- Job: hold the free end of a gearmotor's torque arm inside a robot's chassis, so that the motor can't turn round its axle.
- Datum: the upper face of the belly sheet, directly below the bush's axis.
- Stands on the belly, 3 mm aluminium, which can be reached from below.
- The arm ends in a rubber bush with a steel core, 12 outside, 8 bore and 16 long. Its axis is level, 37 above the belly. One end of the core must be clamped against this part by an M8 screw.
- Load: 228 N up or down at the middle of the bush, reversing with the drive.
- Room: a bulkhead 27 behind the bush's axis; 49 sideways from the core's end; 90 upward.
- Dry, closed bay.
- Four needed a year.

A block is enough here: the load is small, and the only exact feature is a thread 37 above the floor. I saw it from 32 x 20 flat bar of 6061, 50 high, which leaves 9 mm above the M8 thread. That thread runs through the full 20 mm, and the sawn block's flat side seats the bush's core.

Two M5 screws come up through the belly, 18 apart, into threads 14 deep. The worst case is an upward pull. The middle of the bush lies 18 from the screws' line, and the block tips about its far edge, 10 beyond them. The screws then carry 228 x 28 / 10 = 638 N together, or 319 N each, which is little for an M5. Sawing, drilling and tapping finish the part, and it stays bare in the dry bay.

The part in CadQuery (millimetres):

```python
"""Torque anchor."""

import cadquery as cq

PITCH = {3: 0.5, 4: 0.7, 5: 0.8, 6: 1.0, 8: 1.25, 12: 1.5, 16: 1.5, 20: 1.5, 22: 1.5, 32: 1.5}
AXLE_Z = 165
ANCHOR, ANCHOR_SCREWS = (32, 20, 50), ((9, 0), (-9, 0))
BELLY_Z = 125
BELLY_T = 3
FLOOR_Z = BELLY_Z + BELLY_T


def tapped(m, points, depth):
    """Blind threads: the tap drill goes two pitches deeper."""
    base = cq.Workplane("XY").pushPoints(points)
    drill = base.circle((m - PITCH[m]) / 2).extrude(depth + 2 * PITCH[m])
    thread = cq.Workplane("XY").pushPoints(points).circle(m / 2).extrude(depth)
    return drill.union(thread)


axle_hole = (
    cq.Workplane("XZ", origin=(0, 0, AXLE_Z - FLOOR_Z))
    .circle(8 / 2)
    .extrude(ANCHOR[1] / 2, both=True)
)

result = (
    cq.Workplane("XY")
    .box(*ANCHOR, centered=(True, True, False))
    .cut(tapped(5, ANCHOR_SCREWS, 14))
    .cut(axle_hole)
)
```
